Each end of a car's propeller shaft bolts to a rubber flex disc through this part, so 100,000 are needed a year. Taking the disc's bolt face as datum, the disc has three M12 bolts on a 110 mm circle, bushes with 18 mm spigots that stand 2 mm into the part, and a 50 mm centre hole; a centring sleeve, 31.05 mm across, has to be gripped on the shaft's axis and reaches 19 mm behind the face, and the shaft's tube, 60 mm outside and bored to 55.3 mm for 16 mm, begins 44 mm behind it. The part passes 2,000 N m, turns at 6,000 rpm within 150 mm diameter, and must hold sleeve and tube in line.

Three bolts at 55 mm radius take 12.1 kN each, so three arms are enough and the metal between them can go. I forge the part in 42CrMo4 with the parting through the arms and 5 degrees of draft, then quench, temper and machine it.

The arms are 25 mm wide and 13 mm thick. Where they leave the 69 mm centre, bending is about 190 MPa, even with the 20 mm blends ignored. Raised pads confine facing on the disc's side to the bolt areas. The 13 mm holes have 18 mm seats, 2.5 mm deep, for the bush spigots.

A nose reaches 6 mm into the disc's centre hole. It lengthens the grip on the sleeve to nearly 24 mm, in a 31 mm bore.

Behind, a 16 mm spigot, 0.08 mm tight, centres the tube and backs its weld. The hub is hollow from 20 mm back, to save mass.

The part in CadQuery (millimetres):

```python
"""Flange."""

import math
import cadquery as cq

BEAD_D, BEAD_W = 63.5, 8  # the ring beads are turned on the forgings, and form one wall of the weld groove
SEAT_D, SPIGOT_GRIP, SPIGOT_L = 55.3, 0.08, 16  # the spigots are pressed into the bored tube ends, and back the welds
ROOT_D = 56.5
DRAFT = 5
BOLT_CIRCLE, BOLT_HOLE, ARMS = 110, 13, 3  # ISO 273 fine holes
BUSH_SEAT_D, BUSH_SEAT_DEPTH = 18, 2.5  # takes the spigot of the disc's bush
ARM_W, ARM_BACK, ARM_BLEND, DISC_D = 25, 14, 20, 69
PAD_D, PAD_H = 21.5, 1
NOSE_D, NOSE_ROOT_D, NOSE_H = 35, 48, 6
FLANGE_L, FLANGE_HUB_D = 44, 59
POCKET_D, POCKET_DRAFT, FLANGE_FLOOR = 50, 7, 20
SLEEVE_D = 31


def outline(corners):
    """A face through (x, y) corners; a third number is the radius of that corner."""
    points = [c[:2] for c in corners]
    sketch = cq.Sketch().polygon(points + points[:1])
    for x, y, *radius in corners:
        if radius:
            sketch.reset().vertices(cq.selectors.NearestToPointSelector((x, y, 0))).fillet(radius[0])
    return sketch.reset()


def turned(corners):
    """The solid that (r, z) corners give when they are revolved about z."""
    return cq.Workplane("XZ").placeSketch(outline(corners)).revolve(360, (0, 0, 0), (0, 1, 0))


def weld_end(z, d):
    """Spigot, shoulder at z, wall of the weld groove and double bead, down to a body of diameter d."""
    r, bead = (SEAT_D + SPIGOT_GRIP) / 2, BEAD_D / 2
    return [(r - 0.6, z + SPIGOT_L), (r, z + SPIGOT_L - 2), (r, z), (ROOT_D / 2, z), (bead, z - 3, 1),
            (bead - 0.9, z - 4.4, 0.6), (bead, z - 5.8, 1), (d / 2, z - BEAD_W)]


def pocket(z, floor):
    """The forged hollow behind a weld end, from its floor out to its mouth."""
    mouth = z + SPIGOT_L
    floor_r = POCKET_D / 2 - (mouth - floor) * math.tan(math.radians(POCKET_DRAFT))
    return [(0, floor), (floor_r, floor, 4), (POCKET_D / 2, mouth)]


FLANGE_HUB = weld_end(FLANGE_L, FLANGE_HUB_D) + [(FLANGE_HUB_D / 2, ARM_BACK, 3), (DISC_D / 2 - 1, ARM_BACK)]
FLANGE_NOSE = [(FLANGE_HUB_D / 2, PAD_H), (NOSE_ROOT_D / 2, PAD_H, 3), (NOSE_D / 2, -NOSE_H)]
FLANGE_LEAD_IN = [(SLEEVE_D / 2 + 0.5, -NOSE_H), (SLEEVE_D / 2, 1.2 - NOSE_H)]
FLANGE_PARTING = (PAD_H + ARM_BACK) / 2


def flange_star():
    """The three forged arms, with their bolt pads."""
    disc_r, arm_r, arm_l = DISC_D / 2, ARM_W / 2, BOLT_CIRCLE / 2

    # centre of the blend between an arm and the disc, and the points where the blend starts, passes and ends
    blend_y = arm_r + ARM_BLEND
    blend_angle = math.asin(blend_y / (disc_r + ARM_BLEND))
    blend_x = (disc_r + ARM_BLEND) * math.cos(blend_angle)
    mid_angle = math.radians(225) + blend_angle / 2
    mid_x = blend_x + ARM_BLEND * math.cos(mid_angle)
    mid_y = blend_y + ARM_BLEND * math.sin(mid_angle)
    disc_x, disc_y = disc_r * math.cos(blend_angle), disc_r * math.sin(blend_angle)

    def turn(x, y, angle):
        """The point (x, y), turned about the centre of the disc."""
        c, s = math.cos(angle), math.sin(angle)
        return (x * c - y * s, x * s + y * c)

    step = 2 * math.pi / ARMS
    plan = cq.Workplane("XY", origin=(0, 0, FLANGE_PARTING)).moveTo(disc_x, -disc_y)
    for i in range(ARMS):
        a = i * step
        plan = (
            plan
            .threePointArc(turn(mid_x, -mid_y, a), turn(blend_x, -arm_r, a))
            .lineTo(*turn(arm_l, -arm_r, a))
            .threePointArc(turn(arm_l + arm_r, 0, a), turn(arm_l, arm_r, a))
            .lineTo(*turn(blend_x, arm_r, a))
            .threePointArc(turn(mid_x, mid_y, a), turn(disc_x, disc_y, a))
            .threePointArc(turn(disc_r, 0, a + step / 2), turn(disc_x, -disc_y, a + step))
        )
    arms = (
        plan.close()
        .extrude(FLANGE_PARTING - PAD_H, both=True, taper=DRAFT)
        .faces("<Z")
        .edges()
        .fillet(1.5)
    )
    pad = cq.Solid.makeCone(PAD_D / 2 - PAD_H / 2, PAD_D / 2 - 0.2, PAD_H)
    pads = cq.Workplane("XY").polarArray(BOLT_CIRCLE / 2, 0, 360, ARMS).eachpoint(lambda loc: pad.moved(loc))
    return arms.union(pads)


# the bolt holes are bored from the pad side
pad_side = cq.Workplane(cq.Plane(origin=(0, 0, 0), xDir=(1, 0, 0), normal=(0, 0, -1)))

flange = (
    flange_star()
    .union(turned(pocket(FLANGE_L, FLANGE_FLOOR) + FLANGE_HUB + FLANGE_NOSE + [(0, -NOSE_H)]))
    .cut(turned([(0, -NOSE_H), *FLANGE_LEAD_IN, (SLEEVE_D / 2, FLANGE_L), (0, FLANGE_L)]))
    .copyWorkplane(pad_side)
    .polarArray(BOLT_CIRCLE / 2, 0, 360, ARMS)
    .cboreHole(BOLT_HOLE, BUSH_SEAT_D, BUSH_SEAT_DEPTH)
)

result = flange
```
